Please design the seal for the top and bottom edges of a fixed window in a machine cabinet. It stops rattling and keeps grease mist in.

The window is 5 mm thick. Its edge stands centrally in a slot 8.2 mm wide and 12.2 mm deep, and reaches 10.5 mm in from the slot's mouth. Behind a 4.5 mm lip the slot widens to 16.4 mm.

The opening is 620 mm wide. At both ends the seal runs on into the side posts' slots, also 12.2 mm deep, and must fill the corners there. Separate seals for the upright edges stand between the top and bottom ones.

No load beyond holding the window snugly; indoor air and some grease splashes. Ten a year, two per machine.

For ten pieces a year I cut straight lengths of EPDM channel; a moulded frame would need a tool. EPDM swells in mineral grease, which I accept for splashes but not for standing grease.

The section is a U, 8.2 mm wide and 12.2 mm deep, so it fills the slot's mouth and rests on its floor. The gap between the legs is 4.4 mm for a 5 mm window. Each 1.9 mm leg is squeezed by 0.3 mm, about 16%, which grips the sheet and stops the rattle. The web is 1.7 mm thick and takes up the room between the window's edge and the slot's floor.

The length is 620 + 2 × 12.2 = 644.4 mm, so the square-cut ends reach the floors of the posts' slots and close the corners without mitres.

The model, in CadQuery:

```python
"""Rear gasket."""

import cadquery as cq

PROFILE = 40
HALF = PROFILE / 2
SLOT_MOUTH = 8.2
SLOT_DEEP = 12.2
BEAM_H = 80
SPAN_X = 620
SILL_Z = 925
REAR_BEAM_Z = 1372
PANE_T, PANE_BITE, GASKET_SQUEEZE = 5, 10.5, 0.3
REAR_OPENING = (SPAN_X, REAR_BEAM_Z - BEAM_H / 2 - SILL_Z - HALF)


def mirrored(points):
    """A whole outline from its right half."""
    return points + [(-x, y) for x, y in reversed(points)]


GASKET = mirrored([(SLOT_MOUTH / 2, -SLOT_DEEP), (SLOT_MOUTH / 2, 0), (PANE_T / 2 - GASKET_SQUEEZE, 0), (PANE_T / 2 - GASKET_SQUEEZE, -PANE_BITE)])  # a U in the slot, round the pane's edge
length = REAR_OPENING[0] + 2 * SLOT_DEEP

result = cq.Workplane("XY").polyline(GASKET).close().extrude(length / 2, both=True)
```
